A valve's handwheel is held down on its brass drive sleeve by one nut. The sleeve has an M35 x 1.5 thread that begins 2 mm above the hub's top face and ends 15.1 mm above it. The hub has a hexagonal hole 36.2 mm across flats, 41.8 mm over the corners, which the nut must bridge. When an operator forces the valve open, the sleeve hangs from this nut with 28 kN. The wheel is turned both ways, so the nut must be locked against working loose, without harming the brass thread, and still come off for service. We build 3,000 valves a year, for outdoor use.

Turning the wheel both ways could loosen a plain nut, so one flat has a radial M5 hole through to the thread, for a set screw with a soft brass tip. The tip grips without bruising the sleeve.

The nut is sawn from hexagon bar, then faced, chamfered and threaded; free-cutting steel suits that work. At 46 mm across flats it covers the corners of the hub's hole and leaves about 530 mm² of contact, so 28 kN presses at 53 MPa.

It is 12 mm high. The first 2 mm lie over the sleeve's relief, so 10 mm of thread carries the load. That height also leaves 3.5 mm of metal on each side of the set screw's hole. Both ends are chamfered, so either face can go down.

The part in OpenSCAD (millimetres):

```openscad
// Wheel nut.

$fn = 96;

LOCK_D = 35;
WHEEL_NUT_AF = 46;
WHEEL_NUT_H = 12;
SET_D = 5;
SET_L = 5;

eps = 0.01;

// A nut or bolt head with its corners chamfered at 30 degrees.
module hexagon(af, height, bore) {
    r = af * 0.6;
    drop = af * 0.1 * tan(30);
    intersection() {
        translate([0, 0, -eps])
            linear_extrude(height + 2 * eps)
                circle(r = af / 2 / cos(30), $fn = 6);
        rotate_extrude()
            polygon([
                [bore / 2, 0],
                [af / 2, 0],
                [r, drop],
                [r, height - drop],
                [af / 2, height],
                [bore / 2, height]
            ]);
    }
}

difference() {
    hexagon(WHEEL_NUT_AF, WHEEL_NUT_H, LOCK_D);
    translate([0, WHEEL_NUT_AF / 2 + eps, WHEEL_NUT_H / 2])
        rotate([90, 0, 0])
            cylinder(d = SET_D, h = 2 * SET_L + eps);
}
```
